Under the roof of a glass furnace, rows of hooked bricks hold the heating elements. Each row needs a carrier across the chamber, which is 1,626 wide and at 700 C.

Heights count from the bricks' bearing face.

- Bricks: a row 1,586 long. Each has a head 64 wide and 20 high on a neck 44 wide; the groove under the head is 8 high. They slide in one by one from the end, before the hangers are fitted.
- Hangers: two flanged bolts M10 from the roof, 445 either side of the middle, with their heads below. The bricks are bored to clear the heads.
- Air pipes: eight, lying across the carrier with their undersides at 27. They slide on it as they heat up.

Bricks, elements and pipes together weigh up to 45 kg a row, spread evenly. Four rows a furnace, 80 a year.

A rail with a slot along its underside does all three jobs: the bricks' heads slide in from the end, the bolts hold its top, and the air pipes lie on that flat top.

I start from hollow section 80 x 30 x 3 and cut a slot of 46 through the lower wall. The necks have 1 on each side, and each head rests 9 on either lip. Inside there are 24 for heads of 20. At 80 a year, sawing and slotting stock section is cheaper than folding a channel with lips.

Steel creeps at 700 C, so the stress has to be very low. Load and own weight make 500 N over 1,596, or 0.31 N/mm. The ends overhang the bolts by 353: 0.31 x 353² / 2 = 19,300 N mm, on a section modulus of 2,950, gives 6.5 N/mm2. Stainless 310 bears that and doesn't scale.

Hot, the carrier grows by 18e-6 x 680 x 1,596 = 20. It is 30 shorter than the chamber is wide.

The bolt holes move too, each by 18e-6 x 680 x 445 = 5.4 outward. A round hole of 11 leaves a bolt M10 only 0.5 to each side, and the carrier would bend its hangers sideways by about 5 whenever the furnace heats up. So both holes are slots 11 wide and 23 long, lengthwise on the rail. That gives 6.5 each way and leaves the section modulus as it is. Hot, the ends overhang the bolts by 363, which brings the stress to 6.9 N/mm2.

The part in CadQuery (millimetres):

```python
"""Bearer carrier. A slotted rail that hangs on two bolts, and carries a row of hook bricks and the jet pipes; 7 N/mm2 in bending. z = 0 is the section's middle, 12 above the bricks' bearing face."""

import cadquery as cq

CLEAR = {4: 4.5, 6: 6.6, 8: 9, 10: 11, 12: 13}  # clearance holes by thread
CHAMBER_Y = 813
HANGER_Y = 445
HANGER_SLOT = 23  # overall length; each slot moves out by 5.4 at 700 C, past a bolt that stays
CARRIER = (80, 30, 3)
HOOK_NECK = 44
SIDES = (-1, 1)


def hollow_section(section, length):
    """A cold-formed hollow section along x."""
    width, height, wall = section
    outside = cq.Workplane("XY").box(length, width, height).edges("|X").fillet(2 * wall)
    inside = (
        cq.Workplane("XY")
        .box(length, width - 2 * wall, height - 2 * wall)
        .edges("|X")
        .fillet(wall)
    )
    return outside.cut(inside)


slot = cq.Workplane("XY", origin=(0, 0, -CARRIER[1])).box(
    2 * CHAMBER_Y, HOOK_NECK + 2, CARRIER[1], centered=(True, True, False)
)
bolt_slots = (
    cq.Workplane("XY")
    .pushPoints([(s * HANGER_Y, 0) for s in SIDES])
    .slot2D(HANGER_SLOT, CLEAR[10])
    .extrude(CARRIER[1])
)

result = hollow_section(CARRIER, 2 * CHAMBER_Y - 30).cut(slot).cut(bolt_slots)
```
